It collects 1.7 litres of wet debris (25 N) in a pool cleaner, and the owner pulls it out downward; 50,000 a year. Measured from the floor at the centre, the body's octagonal well clears 196 x 258 mm, with a 207 x 269 mm recess from z 12 to 14.5, where latches reach under from (119, 36) and (-119, -36), and 52 mm wide finger rooms out to x ±134 at y ∓24; a 40.8 mm feed spigot ends at z 55, its O-ring at z 60, and presses down with 130 N; a screen clips on at z 72, with 12 mm wide eyes from z 56 to 61 at y ±52 on both end walls. Below, a 40 x 216 mm ASA cover at z 12 traps a 1.2 mm rubber flange and two 30 x 29 x 1.8 mm jet plates at y ±25, which blow outward, need 40 mm to mix and draw in 25 mm lumps; rubber flaps with 4 mm studs close the outlets, and a 210 x 12 mm brush screws on at x 36, y ±44, z 28.

Everything draws vertically: the core forms the room and the socket, and the cavity forms what is hollow from below. It is one ASA moulding, so the cover can be welded on.

The walls stand on an octagon of 190 x 252 mm. Some 400 cm² over 57.5 mm of depth is 2.3 litres; the ducts, socket and brush well leave 2.0. The walls thin upward from 2.9 to 1.8 mm.

Two mixing tubes, 28 mm square, run outward from the socket along the floor, open below until the cover closes them. From the jets' tips they run at least 58 mm, so the water mixes. The outlets slant at 60°, so a rubber flap can lie on them, and the tubes' roofs have holes for its studs.

An 8 mm lip fills the recess and rests on the latches. A tab at each end gives fingers a hold. Four barbs on the end walls catch the screen's clips, and the mould reaches them through windows in the lip.

The part in CadQuery (millimetres):

```python
"""Debris tray. Holds 2 litres. It drains through its screen when the cleaner is turned over to reach the latches."""

import math
import cadquery as cq

WALL = 2.5
DRAFT, LONG_DRAFT = 0.6, 0.55  # ribs, bosses and bores; deep walls
PLAY = 0.2  # a side, between mouldings that run
CLOSE = 0.15  # a side, where the gap must also keep water or sand back
PILOT = 2.8
PILOT_DEPTH = 12.5
BOSS_D = 7.4
BELLY = 12
FLOOR = BELLY + WALL
SPIGOT_D = 40.8
TRAY_PLAN, TRAY_R, TRAY_TOP, TRAY_LIP = ((95, 68), (46, 126)), 14, 72, 8
TRAY_WALL = 2.9
PULL_Y = -24
PULL_TAB = (12, 44)
THROAT, THROAT_R, THROAT_END, OUTLET_SLANT = 28, 5, 86, 60  # two square mixing tubes lie along y on the tray's floor
INLET_Y = 44
COVER = (40, 216)
COVER_R = 8
SKIRT_T, SKIRT_FLANGE, SKIRT_SEAT = 1.2, 3, 1
VENTURI_Y = 25
VENTURI_PLATE, VENTURI_SLOT = (30, 29, 1.8), (31, 29.3, 2.6)  # width, height, thickness
VALVE_ROOT = 14
STUD_D = 4
STUD_PITCH = 10
CLIP_Y = 52
CLIP_EYE = (12, 5)
NIB_Z = 56
NIB = 0.8
BRUSH = (12, 210, 3)
BRUSH_X = 36
BRUSH_Z = 28
THROAT_TOP, SILL = BELLY + THROAT + WALL, FLOOR + SKIRT_SEAT
SIGNS = ((1, 1), (-1, 1), (-1, -1), (1, -1))


def slope(length, draft=DRAFT):
    return abs(length) * math.tan(math.radians(draft))


def post(d, z0, z1, draft=DRAFT, at=((0, 0),)):
    """A round boss or cored hole along z: d across at z0, narrowing by its draft toward z1."""
    r, length = d / 2, abs(z1 - z0)
    cone = cq.Solid.makeCone(r, r - slope(length, draft), length, cq.Vector(0, 0, z0), cq.Vector(0, 0, z1 - z0))
    return cq.Workplane("XY").pushPoints(at).eachpoint(lambda loc: cone.moved(loc))


def pad(sketch, z0, z1, draft=DRAFT, at=(0, 0)):
    """A rib, pad or pocket: the sketch at z0, narrowing by its draft toward z1."""
    return cq.Workplane("XY", origin=(*at, z0)).placeSketch(sketch).extrude(z1 - z0, taper=draft)


def oblong(length, width, radius):
    return cq.Sketch().rect(length, width).vertices().fillet(radius).reset()


def both_ends(part):
    return part.union(part.rotate((0, 0, 0), (0, 0, 1), 180))


def octagon(plan):
    return [(sx * x, sy * y) for sx, sy in SIGNS for x, y in plan[:: sx * sy]]


def tray_block(amount, z0, z1, draft):
    """The tray's outline, grown by amount, from z0 to z1."""
    return (
        cq.Workplane("XY", origin=(0, 0, z0))
        .polyline(octagon(TRAY_PLAN))
        .close()
        .offset2D(-TRAY_R)
        .offset2D(TRAY_R + amount)
        .extrude(z1 - z0, taper=draft)
    )


def cover_outline(amount=0):
    return oblong(COVER[0] + 2 * amount, COVER[1] + 2 * amount, COVER_R + amount)


def brush_well(wall=0):
    return oblong(BRUSH[0] + 1 + 2 * wall, BRUSH[1] + 1 + 2 * wall, 3.5 + wall)


def socket_bore():
    bore = post(SPIGOT_D + 0.2, TRAY_TOP, FLOOR, LONG_DRAFT)
    return bore.union(post(SPIGOT_D + 1.4, TRAY_TOP, TRAY_TOP - 3, 15))  # lead-in for the O-ring


def outlet_y(z):
    """Where the slanted end of a mixing tube lies at height z."""
    return THROAT_END + (THROAT_TOP - z) / math.tan(math.radians(OUTLET_SLANT))


def tunnel(wall=0):
    """Both mixing tubes, in one straight line through the socket; each ends in a slanted outlet."""
    half, top = THROAT / 2 + wall, BELLY + THROAT + wall
    end = outlet_y(SILL) + 0.4
    tube = (
        cq.Workplane("XZ")
        .polyline([(-half, BELLY), (half, BELLY), (half - slope(top - BELLY), top), (slope(top - BELLY) - half, top)])
        .close()
        .extrude(end + wall, both=True)
        .edges("|Y and >Z")
        .fillet(THROAT_R + wall)
    )
    if wall:
        low, high = BELLY - 1, THROAT_TOP + 1
        slants = (
            cq.Workplane("YZ")
            .polyline([(-outlet_y(low), low), (outlet_y(low), low), (outlet_y(high), high), (-outlet_y(high), high)])
            .close()
            .extrude(THROAT, both=True)
        )
        tube = tube.intersect(slants)
    return tube


STUD_Y = THROAT_END - VALVE_ROOT + STUD_D + 1
JET_Y = VENTURI_Y - VENTURI_PLATE[2] / 2
NIB_X = TRAY_PLAN[0][0] - slope(NIB_Z - FLOOR, LONG_DRAFT)
BRUSH_SCREWS = [(BRUSH_X, INLET_Y), (BRUSH_X, -INLET_Y)]


def at_nibs(part):
    return both_ends(part.translate((0, CLIP_Y, 0)).union(part.translate((0, -CLIP_Y, 0))))


def tray_inside():
    """The room in the tray, less its mixing tubes, socket and the brush's well."""
    slot_w, slot_h, slot_t = VENTURI_SLOT
    jet_wall = pad(oblong(slot_w + 2 * WALL, slot_t + 2 * WALL, 1), BELLY + 1, BELLY + slot_h + 2, at=(0, JET_Y))
    studs = (
        cq.Workplane("XY", origin=(0, 0, THROAT_TOP - WALL))
        .rarray(STUD_PITCH, 2 * STUD_Y, 2, 2)
        .circle(STUD_D / 2)
        .extrude(WALL + 1)
    )
    return (
        tray_block(-TRAY_WALL, FLOOR, TRAY_TOP + 1, -LONG_DRAFT)
        .cut(pad(cover_outline(SKIRT_T + 2), BELLY + 1, SILL, 3))  # over the skirt's seat
        .cut(tunnel(WALL))
        .cut(post(SPIGOT_D + 0.2 + 2 * 2, TRAY_TOP, BELLY + 1, -LONG_DRAFT))
        .cut(both_ends(jet_wall))
        .union(socket_bore())
        .cut(pad(brush_well(WALL), BELLY + 1, BRUSH_Z + WALL, at=(BRUSH_X, 0)))
        .cut(post(BOSS_D, BRUSH_Z, BRUSH_Z + PILOT_DEPTH + 2, at=BRUSH_SCREWS))
        .union(studs)
    )


def tray_underside():
    """What is hollow from below: the mixing tubes with the jets' slots, the skirt's seat, the brush's well and the windows in the lip."""
    slot_w, slot_h, slot_t = VENTURI_SLOT
    jet_slots = (
        cq.Workplane("XY", origin=(0, 0, BELLY))
        .pushPoints([(0, JET_Y), (0, -JET_Y)])
        .rect(slot_w, slot_t)
        .extrude(slot_h, taper=DRAFT)
    )
    seat = pad(cover_outline(SKIRT_T + 2 * CLOSE), BELLY, BELLY + SKIRT_SEAT, 0).cut(
        pad(cover_outline(-SKIRT_FLANGE - CLOSE), BELLY, BELLY + SKIRT_SEAT, 0)
    )
    # through these the mould reaches the barbs
    height = NIB_Z + PLAY - BELLY
    length, width = 2 * WALL, CLIP_EYE[0] - 2 * PLAY
    window = (
        cq.Workplane("XY", origin=(NIB_X + WALL, 0, BELLY))
        .rect(length + 2 * slope(height), width + 2 * slope(height))
        .workplane(offset=height)
        .rect(length, width)
        .loft()
    )
    return (
        tunnel()
        .union(jet_slots)
        .union(seat)
        .union(pad(brush_well(), BELLY, BRUSH_Z, at=(BRUSH_X, 0)))
        .union(post(PILOT + 0.1, BRUSH_Z, BRUSH_Z + PILOT_DEPTH, LONG_DRAFT, BRUSH_SCREWS))
        .union(at_nibs(window))
    )


def nib():
    """One of the barbs that the screen's clips snap over; its origin is on the tray's wall."""
    return (
        cq.Workplane("XZ", origin=(NIB_X, 0, NIB_Z + PLAY))
        .polyline([(-1, 0), (CLOSE + NIB, 0), (CLOSE + NIB, 0.8), (-0.2, 4.4), (-1, 4.4)])
        .close()
        .extrude(CLIP_EYE[0] / 2 - 2 * PLAY, both=True)
    )


end = TRAY_PLAN[0][0]
pull_tab = pad(oblong(2 * PULL_TAB[0], PULL_TAB[1], 6), BELLY, FLOOR, at=(end + TRAY_LIP, PULL_Y))
tray = (
    tray_block(TRAY_LIP, BELLY, FLOOR, DRAFT)
    .union(both_ends(pull_tab))
    .union(tray_block(0, FLOOR, TRAY_TOP, LONG_DRAFT))
    .cut(tray_inside())
)
tray = tray.edges(">Z").filter(lambda e: e.startPoint().Length > end).chamfer(0.4)  # lead-in for the screen
tray = tray.cut(tray_underside()).union(at_nibs(nib()))

result = tray
```
